- The rotating member of a motor's holding brake: squeezed between two steel plates it must hold 2 N m, and released it turns freely at 3,000 rpm.
- Clamping force: 186 N from springs.
- Plates: flat, 71 mm outside, 23 mm bore. Released, they stand 4.2 mm apart, and 0.15 to 0.25 mm of that must be free play.
- Three fixed posts stand between the plates, their inner sides 26.8 mm from the axis.
- Hub: steel spline ISO 14, 6 x 16 x 20, on which the disc slides.
- Dry, up to about 100 °C; in normal work it holds a stopped shaft and does not slow a moving one. The stop button, however, cuts motor and brake supply together, and the springs then close the brake on a shaft that may be turning at 3,000 rpm.
- Annual quantity 6,000.

With 186 N on two faces, torque depends on friction and radius. A fibre-filled phenolic gives about 0.28 on steel. If the disc rubbed from the plates' bore outward, the mean radius would be 18.8 mm and the torque about 2 N m, with no margin. So I relieve both faces by 0.4 mm inside a 40 mm diameter. The contact moves out to a mean radius of 23.1 mm, and the torque becomes 2 x 0.28 x 186 x 0.0231 = 2.4 N m.

The outside is 52.5 mm, 0.55 mm clear of the posts. The disc is pressed hot from a weighed charge, with its spline formed in the die, and both faces are then turned to 4 mm, because thickness sets the free play.

The spline has 0.1 mm of play in width so the disc can slide. Its six flanks bear over 1.2 mm of height and 3.2 mm of length, 8.9 mm from the axis, and so carry 2,400 / (8.9 x 6 x 1.2 x 3.2), about 12 MPa.

After the stop button the disc slips until the shaft stands. The motor's own rotor, about 0.00027 kg m², brings 13 J from 3,000 rpm, which warms the plates by less than 1 °C. The driven axis adds its share, which I don't know. Each such stop wears the faces and widens the free play, so that share must be known before anyone says how many stops the disc will stand.

CAD program (CadQuery, mm):

```python
"""Friction disc."""

import cadquery as cq

MOUTH = 0.3
DISC_T = 4
DISC_D, DISC_FACE_IN, DISC_RELIEF = 52.5, 40, 0.4
SPLINES, SPLINE_ROOT, SPLINE_TIP, SPLINE_W = 6, 16, 20, 4  # ISO 14, 6 x 16 x 20
SPLINE_PLAY, SPLINE_ROOM, SPLINE_CORNER = 0.1, 0.2, 0.4  # on the flanks, which leaves 0.6 degrees; at root and tip


def turned(*corners):
    """A round piece from half of its section, as (radius, z)."""
    return cq.Workplane("XZ").polyline(corners).close().revolve(360, (0, 0), (0, 1))


def spline(length, play=0, room=0):
    return (
        cq.Workplane("XY")
        .polarArray(SPLINE_TIP / 2, 0, 360, SPLINES)
        .box(SPLINE_TIP, SPLINE_W + play, length, centered=(True, True, False))
        .intersect(cq.Workplane("XY").circle(SPLINE_TIP / 2 + room).extrude(length))
        .union(cq.Workplane("XY").circle(SPLINE_ROOT / 2 + room).extrude(length))
        .edges("|Z")
        .filter(lambda e: abs(e.Center().y) > 1)
        .fillet(SPLINE_CORNER)
    )


stock = 0

inner, relief, low, high = DISC_FACE_IN / 2, DISC_RELIEF, -stock, DISC_T + stock
disc = turned(
    (0, relief), (inner - relief, relief), (inner + stock, low), (DISC_D / 2 - 0.1, low),
    (DISC_D / 2, DISC_T / 2), (DISC_D / 2 - 0.1, high), (inner + stock, high),
    (inner - relief, DISC_T - relief), (0, DISC_T - relief),
).cut(spline(DISC_T, SPLINE_PLAY, SPLINE_ROOM))

mouth = SPLINE_ROOT / 2 + SPLINE_ROOM
for face, way in ((relief, 1), (DISC_T - relief, -1)):
    disc = disc.cut(turned((0, face), (mouth + MOUTH, face), (mouth, face + way * MOUTH), (0, face + way * MOUTH)))

result = disc
```
